Inside a 230 V garden machine, a 7 mm round flexible cord must be held so that a 100 N tug on it never reaches its terminals. Design the loose piece that presses the cord down.

The seat is already there, at both ends of the cord. Its datum is the flat top of two round bosses, 7 mm in diameter and 16 mm apart, each with a hole for a 3.5 mm tapping screw. The cord passes midway between them, square to the line that joins them. It lies on a rib 2 mm wide whose top is 6 mm below the datum.

The piece must not cut the sheath or conduct. It may get damp, and an assembler fits it with a screwdriver. Two go into each machine: 120,000 a year.

The seat leaves 6 mm for a 7 mm cord, so a flat plate already squeezes it by 1 mm. A small ridge under the plate, 2 mm wide and 0.8 mm high, stands right over the seat's rib. The gap there is 5.2 mm, and the cord is pinched by 1.8 mm between ridge and rib. Both dent the sheath, which holds better against a pull than flat pressure alone.

The plate is 25 × 9 × 3 mm with rounded corners. Its two 3.8 mm holes, 16 mm apart, let the 3.5 mm screws pass freely, so they draw the plate down onto the bosses. The bosses set the squeeze, and the assembler cannot overdo it.

PA6, injection moulded, insulates and is tough enough for the screw heads. The ridge is 8 mm long, so it fits between the bosses.

The part in FreeCAD (millimetres):

```python
"""Cord clamp."""

import FreeCAD as App
import Part
from FreeCAD import Vector

CLAMP_SPAN = 16

clamp = Part.makeBox(9, 25, 3, Vector(-4.5, -12.5, 0))
upright = [
    e for e in clamp.Edges
    if abs(e.Vertexes[0].Z - e.Vertexes[1].Z) > 1
]
clamp = clamp.makeFillet(4, upright)

rib = Part.makeBox(2, 8, 0.8, Vector(-1, -4, -0.8))
holes = [
    Part.makeCylinder(3.8 / 2, 3, Vector(0, y, 0))
    for y in (-CLAMP_SPAN / 2, CLAMP_SPAN / 2)
]

result = clamp.fuse(rib).cut(holes)
Part.show(result)
```
